Body of a water-cooled milling spindle, 300 a year. Heights run back from the nose face, in mm.
- Front bearing sleeve: 74 across, 23 to 58. Its 93.9 flange seats at 23, with six M4 on an 82 circle. A 94 cover with O-ring lies ahead and needs air at 13.5.
- Cooling jacket, 58 to 186: 90.9 across for the first 9, then 91.95 at most. Water at 5 bar enters at 75 and leaves opposite at 153.
- Steel ring, 186 to 208: 92.08 across, held by interference.
- Rear section at 213, 114 wide: 91.9 spigot, 4 long; four M6 on an 81 square; three 4 mm fluid bores at radius 51, on the sides away from the slide; earth contact.
- Machine slide, 57 off the axis: 6 mm dowels at 42 and 192. Either M6 tapped 25 degrees off square, 74 apart at 67 and 167, or M8 from behind, 74 apart at 52 and 182.
- 500 N sideways at the nose.

Both bearing seats must share one axis, so the body is a single block of 6061-T6 with all its bores cut in one chucking. It is turned, milled and anodised, with the bores masked.

The width follows from the water. The jacket bore has a radius of 46, and 4 mm bores at radius 51 leave 3 mm of wall inside and 4 mm outside.

The jacket slides in from the rear. Its bore steps down from 92 to 91 near the front, so the leading O-ring passes the upper water port without touching it.

The M6 screws enter through 11.5 mm counterbores in the side faces, slanted 25 degrees toward the slide, where a key reaches them. The counterbores pass 5.8 mm outside the jacket bore. Square M8 threads, 16 deep, serve plain plates.

The mounting face is relieved by 0.3 over the middle 50 mm, so it bears on two strips and does not rock.

The part in CadQuery (millimetres):

```python
"""Housing."""

from math import cos, radians, sin, sqrt, tan

import cadquery as cq


def polar(r, angle):
    return r * cos(radians(angle)), r * sin(radians(angle))


def circle_of(r, count, start=0):
    return [polar(r, start + 360 * i / count) for i in range(count)]


WIDTH = 114
PAD = 3
CORNER = 15
SEAM = 0.4
HALF = WIDTH / 2
HOUSING_Z = 6
HOUSING_H = 207
BASE_Z = HOUSING_Z + HOUSING_H
FRONT_CORNER, BACK_CORNER, BAND_Z, BAND_ANGLE, BACK_FACET_Z, NOSE_D, NOSE_ANGLE = 39, 37, 15, 6, 34, 96, 30
MOUNT_X, MOUNT_ZS, MOUNT_ANGLE, MOUNT_BORE, MOUNT_SEAT, MOUNT_RIM = -14, (67, 167), 25, 11.5, 25, 0.7
DOWEL_D, DOWEL_DEPTH, DOWEL_ZS = 6, 7, (42, 192)  # in the mounting pad
PAD_THREAD, PAD_TAP, PAD_RELIEF_W, PAD_RELIEF = 8, 16, 50, 0.3  # it bears on two strips
PAD_SCREWS = [(-HALF, y, z) for y in (-37, 37) for z in (52, 182)]  # square to the pad, for screws from behind a plain plate
TIE = 40.5
TIE_TAP = 15
TIES = [(sx * TIE, sy * TIE) for sx, sy in ((1, 1), (-1, 1), (-1, -1), (1, -1))]
CLEAR = {3: 3.4, 4: 4.5, 6: 6.6}
PASSAGE_D, PASSAGE_R = 4, 51
PASSAGES = [(0, -PASSAGE_R), (PASSAGE_R, 0), (0, PASSAGE_R)]  # coolant in, sealing air, coolant out
BOND, BOND_D, BOND_T = TIES[1], 11.5, 0.8  # a serrated washer bites through the anodising at each joint, and earths the next section
SLEEVE_D, SLEEVE_Z, SLEEVE_FLANGE, MOTOR_ROOM_Z = 74, 17, 6, 58
RECESS_D = 94.1
COVER_SCREWS, COVER_TAP = circle_of(41, 6, 30), 11
GALLERY_D = 101
GALLERY_Z = 12
GALLERY_W = 3
JACKET_D = 92
CHANNELS = 7
CHANNEL_W = 10
CHANNEL_PITCH = 13
CHANNEL_START = 12
CHANNEL_HS = [CHANNEL_START + i * CHANNEL_PITCH for i in range(CHANNELS)]
JACKET_NOSE_D, JACKET_NOSE_H = 91, 10  # stepped, so that the front O-ring passes the coolant outlet untouched
FEED_D, FEED_H = 50, 6
FEED_ZS = [MOTOR_ROOM_Z + h + (CHANNEL_W - FEED_H) / 2 for h in (CHANNEL_HS[0], CHANNEL_HS[-1])]


def turned(outline):
    """A round piece about z from its half section, given as (diameter, height)."""
    points = [(d / 2, z) for d, z in outline]
    return cq.Workplane("XZ").polyline(points).close().revolve(360, (0, 0, 0), (0, 1, 0))


def point(d):
    """Length of a 140 degree drill point."""
    return d / 2 * tan(radians(20))


def drilled(d, depth):
    """Blind hole that runs up from the origin, at full diameter to its depth."""
    return turned([(0, 0), (d, 0), (d, depth), (0, depth + point(d))])


def tapped(d, pitch, depth):
    """Blind thread that runs up from the origin, drilled three pitches deeper."""
    core, end = round(d - pitch, 1), depth + 3 * pitch
    return turned([(0, 0), (d, 0), (d, depth), (core, depth), (core, end), (0, end + point(core))])


def downward(tool):
    return tool.rotate((0, 0, 0), (1, 0, 0), 180)


def into_pad(tool):
    return tool.rotate((0, 0, 0), (0, 1, 0), 90)


def cut_at(body, tool, places):
    for place in places:
        body = body.cut(tool.translate(place))
    return body


def diagonal(corner):
    """Distance from the axis to a corner that is cut off at 45 degrees."""
    return (WIDTH - corner) / sqrt(2)


FACETS = [(a, diagonal(FRONT_CORNER), diagonal(CORNER), BASE_Z) for a in (45, -45)] + \
         [(a, diagonal(BACK_CORNER), diagonal(0), BACK_FACET_Z) for a in (135, -135)]
PAD_SECTION = [(PAD - HALF, BAND_Z), (-HALF, BAND_Z + PAD), (-HALF, BASE_Z - PAD), (PAD - HALF, BASE_Z)]
HOUSING_OUT = [(NOSE_D, HOUSING_Z), (1.5 * WIDTH, HOUSING_Z + (1.5 * WIDTH - NOSE_D) / 2 * tan(radians(NOSE_ANGLE))), (1.5 * WIDTH, BASE_Z)]
HOUSING_IN = [(RECESS_D + 1, HOUSING_Z), (RECESS_D, HOUSING_Z + 1), (RECESS_D, SLEEVE_Z + SLEEVE_FLANGE), (SLEEVE_D + 1, SLEEVE_Z + SLEEVE_FLANGE),
              (SLEEVE_D, SLEEVE_Z + SLEEVE_FLANGE + 0.5), (SLEEVE_D, MOTOR_ROOM_Z), (JACKET_NOSE_D, MOTOR_ROOM_Z),
              (JACKET_NOSE_D, MOTOR_ROOM_Z + JACKET_NOSE_H - 2), (JACKET_D, MOTOR_ROOM_Z + JACKET_NOSE_H - 0.5), (JACKET_D, BASE_Z - 1), (JACKET_D + 0.8, BASE_Z)]
FEEDS = [(0, side * (PASSAGE_R + 1 - FEED_D / 2), z) for side, z in zip((-1, 1), FEED_ZS)]
MOUNT_EXITS = [(-HALF, side * (HALF - (HALF + MOUNT_X) * tan(radians(MOUNT_ANGLE))), z) for side in (-1, 1) for z in MOUNT_ZS]
PAD_MOUTHS = [(PAD_SCREWS, PAD_THREAD + 2 * SEAM), (MOUNT_EXITS, 8), ([(PAD_RELIEF - HALF, 0, z) for z in DOWEL_ZS], DOWEL_D + 2 * SEAM)]  # countersunk
PASSAGE_ENDS = [FEED_ZS[0] + 1, GALLERY_Z + 1, FEED_ZS[1] + 1]

housing = (
    cq.Workplane("XZ")
    .polyline([(HALF, HOUSING_Z), (HALF, BASE_Z), *PAD_SECTION[::-1], (PAD - HALF, HOUSING_Z)])
    .close()
    .extrude(HALF, both=True)
    .intersect(turned([*HOUSING_OUT, *reversed(HOUSING_IN)]))
)
for angle, low, high, top in FACETS:
    facet = (
        cq.Workplane("XZ")
        .polyline([(low, 0), (2 * high - low, 0), (2 * high - low, 2 * top - BAND_Z), (low, BAND_Z)])
        .close()
        .extrude(HALF, both=True)
    )
    housing = housing.cut(facet.rotate((0, 0, 0), (0, 0, 1), angle))
for side in (-1, 1):
    band = (
        cq.Workplane("YZ")
        .polyline([(side * (HALF - BAND_Z * tan(radians(BAND_ANGLE))), 0), (side * HALF, 0), (side * HALF, BAND_Z)])
        .close()
        .extrude(HALF, both=True)
    )
    housing = housing.cut(band)

# Edges that a hand meets: the corners beside the pad, and the seam.
corners = housing.edges("|Z").edges("<X")
seam = housing.edges(">Z").edges("%LINE").edges("not <X")
housing = housing.newObject(corners.vals() + seam.vals()).chamfer(SEAM)

# Mounting screws, from counterbores in the side faces out through the pad.
mount = (
    cq.Workplane("YZ")
    .cylinder(2 * MOUNT_SEAT, MOUNT_BORE / 2)
    .union(cq.Workplane("YZ").circle(CLEAR[6] / 2).extrude(-HALF))
)
for side in (-1, 1):
    tool = mount.rotate((0, 0, 0), (0, 0, 1), side * MOUNT_ANGLE)
    housing = cut_at(housing, tool, [(MOUNT_X, side * HALF, z) for z in MOUNT_ZS])
housing = housing.edges("%ELLIPSE").filter(lambda e: abs(e.Center().y) > HALF - 0.1).chamfer(MOUNT_RIM)

dowel = cq.Workplane("YZ").circle(DOWEL_D / 2).extrude(DOWEL_DEPTH)
housing = cut_at(housing, dowel, [(-HALF, 0, z) for z in DOWEL_ZS])
relief = (
    cq.Workplane("XY")
    .polyline([
        (-HALF, -PAD_RELIEF_W / 2 - PAD_RELIEF),
        (PAD_RELIEF - HALF, -PAD_RELIEF_W / 2),
        (PAD_RELIEF - HALF, PAD_RELIEF_W / 2),
        (-HALF, PAD_RELIEF_W / 2 + PAD_RELIEF),
    ])
    .close()
    .extrude(BASE_Z)
)
housing = housing.cut(relief)
housing = cut_at(housing, into_pad(tapped(PAD_THREAD, 1.25, PAD_TAP)), PAD_SCREWS)
for places, d in PAD_MOUTHS:
    housing = cut_at(housing, into_pad(turned([(0, 0), (d, 0), (0, d / 2)])), places)

housing = housing.cut(turned([  # sealing air
    (RECESS_D - 1, GALLERY_Z), (GALLERY_D, GALLERY_Z),
    (GALLERY_D, GALLERY_Z + GALLERY_W), (RECESS_D - 1, GALLERY_Z + GALLERY_W),
]))
housing = cut_at(housing, cq.Workplane("XY").circle(FEED_D / 2).extrude(FEED_H), FEEDS)  # coolant into and out of the jacket
for (x, y), end in zip(PASSAGES, PASSAGE_ENDS):
    housing = cut_at(housing, downward(drilled(PASSAGE_D, BASE_Z - end)), [(x, y, BASE_Z)])
housing = cut_at(housing, downward(tapped(6, 1, TIE_TAP)), [(x, y, BASE_Z) for x, y in TIES])
housing = housing.cut(cq.Workplane("XY", origin=(*BOND, BASE_Z - BOND_T)).circle(BOND_D / 2).extrude(BOND_T))
housing = cut_at(housing, tapped(4, 0.7, COVER_TAP), [(x, y, SLEEVE_Z + SLEEVE_FLANGE) for x, y in COVER_SCREWS])

result = housing
```
